The window of a sewer camera goes into its housing from inside and rests on an O-ring. This part holds it there. Positions count from the window's centre.

- Housing: a room 41 wide and 45 high with 8 mm corners. Its flat seat is level with the back of the glass and has M2 threads at (±9, ±17.5).
- Glass: its flange is 40.7 wide and 28.7 high.
- The lens behind is 18 across and ends 3.5 mm behind the seat. It must see out freely.
- A 0.8 mm lead for the glass's demisting film comes forward beside the lens, 12 mm to one side of the centre.
- Gas inside normally presses the glass outward. If it is lost at 10 m depth, water pushes the glass in with about 100 N.
- No stray reflections in the picture.
- 200 a year.

The housing's seat is level with the glass, so a plain flat plate, screwed down until it touches metal, sets the O-ring's squeeze by itself. Nobody has to judge a torque.

I cut it by laser from 3 mm 5052, which stops 0.5 mm short of the lens's front. Outside it is 40.4 x 44.4 mm, with 0.3 mm of play all round. The opening is 31 x 19: just taller than the lens, and wide enough for the film's lead to pass beside it, and it still overlaps the glass flange by at least 4.7 mm on every side.

With the gas lost, the plate takes the water's 100 N and the push of the squeezed O-ring. That is 118 mm of 1 mm cord at roughly 1 N per mm, so about 120 N more. 220 N over four M2 screws is 55 N each; even soft stainless, at 210 N/mm² on 2.07 mm², holds 430 N. The screws pass beside the glass, above and below it, through 2.4 mm holes.

The plate lies right behind the window, in front of the lens, so it is anodised black.

The part in build123d (millimetres):

```python
"""Bezel.

x and z count from the window's centre. y points into the housing and counts from the camera's swivel axis, 34 mm behind the seat.
"""

from functools import cache
from build123d import *

SIDES = (1, -1)
CUT = Mode.SUBTRACT
CLEAR = {1.6: 1.8, 2: 2.4, 2.5: 2.9, 3: 3.4, 4: 4.5, 6: 6.6}
DRUM_ROOM = (20.5, 22.5, 8)
APERTURE = (31, 19)
BEZEL_T = 3
WINDOW_SEAT = -34
BEZEL_SCREWS = [(s * 9, e * 17.5) for s in SIDES for e in SIDES]


def front(y):
    """Sketch in (x, z), extrude forward."""
    return Plane.XZ.offset(-y)


def patch(u0, u1, v0, v1, r=0, mode=Mode.ADD):
    with Locations(((u0 + u1) / 2, (v0 + v1) / 2)):
        RectangleRounded(abs(u1 - u0), abs(v1 - v0), r, mode=mode) if r else Rectangle(abs(u1 - u0), abs(v1 - v0), mode=mode)


def around(shape, out=0):
    """The patch of a centred shape (half width, half height, corner), grown by out."""
    u, v, r = (size + out for size in shape)
    return -u, u, -v, v, r


def discs(spots, d, mode=Mode.ADD):
    with Locations(*spots):
        Circle(d / 2, mode=mode)


@cache
def make_bezel():
    """Four screws draw it down on its seat behind the window, and so squeeze the window's O-ring by a quarter."""
    with BuildPart() as bezel:
        with BuildSketch(front(WINDOW_SEAT)):
            patch(*around(DRUM_ROOM, -0.3))
            RectangleRounded(*APERTURE, 3.2, mode=CUT)
            discs(BEZEL_SCREWS, CLEAR[2], CUT)
        extrude(amount=-BEZEL_T)
    return bezel.part


result = make_bezel()
```
